In a solvent metering unit a compact air cylinder, 36 mm square, drives a 16 mm plunger straight down with up to 188 N, and a yoke must hold the cylinder to an upright face. The cylinder stands on the yoke, held by two long M4 screws, at diagonally opposite corners of a 22 mm square, that reach 8 mm below it; the plunger passes down through the middle. The plunger's axis is 20 mm from the upright face, a sheet 1.5 mm thick; behind it lie two M5 threads side by side, 42 mm apart and centred on the axis, for M5 × 50 screws that must engage at least 8 mm. Solvent vapour is present, and eight are made a year.

Everything the yoke has to do fits in one block of 6061: a piece of 40 × 56 mm flat, 25 mm high, sawn, drilled, tumbled and anodised.

The 40 mm depth puts the plunger's axis 20 mm from the face and leaves 10 mm of each M5 × 50 screw, of which 8.5 mm engage behind the sheet. The 56 mm width takes those screws outside the cylinder's pattern, with over 5 mm of metal between their holes and the M4 threads.

The plunger's hole is 18 mm, 1 mm clear all round, so the yoke never guides it. The M4 threads are 11 mm deep for 8 mm of screw.

The cylinder's reaction gives 188 N × 20 mm = 3.8 N m. Over the 12.5 mm from the screws to the block's edge, that is 300 N, shared by two M5 screws.

CAD program (FreeCAD, mm):

```python
"""Metering yoke."""

import math
import FreeCAD as App
import Part
from FreeCAD import Vector

PX = Vector(1, 0, 0)
DOWN = Vector(0, 0, -1)
PITCH = {4: 0.7}  # ISO 261
CLEARANCE = {5: 5.5}  # ISO 273
DRILL_POINT = 118


def pair(distance, middle=0):
    return middle - distance / 2, middle + distance / 2


METER = {"block": (40, 56), "screws": 42, "yoke_h": 25}
COMPACT = {"screws": 22}  # ISO 21287
PLUNGER = {"d": 16}

w, h = METER["block"]
yoke_h = METER["yoke_h"]
result = Part.makeBox(w, h, yoke_h, Vector(-w / 2, -h / 2, 0))

# Yoke screws
for y in pair(METER["screws"]):
    result = result.cut(Part.makeCylinder(CLEARANCE[5] / 2, w, Vector(-w / 2, y, yoke_h / 2), PX))

# Plunger passage
result = result.cut(Part.makeCylinder((PLUNGER["d"] + 2) / 2, yoke_h, Vector(0, 0, yoke_h), DOWN))

# Blind M4 threads for the compact cylinder
thread = 11
depth = thread + 3 * PITCH[4]
d = 4 - PITCH[4]
point = d / 2 / math.tan(math.radians(DRILL_POINT / 2))
for at in pair(COMPACT["screws"]):
    top = Vector(at, at, yoke_h)
    result = result.cut(Part.makeCylinder(d / 2, depth, top, DOWN))
    result = result.cut(Part.makeCylinder(4 / 2, thread, top, DOWN))
    result = result.cut(Part.makeCone(d / 2, 0, point, top + DOWN * depth, DOWN))

result = result.removeSplitter()
Part.show(result)
```
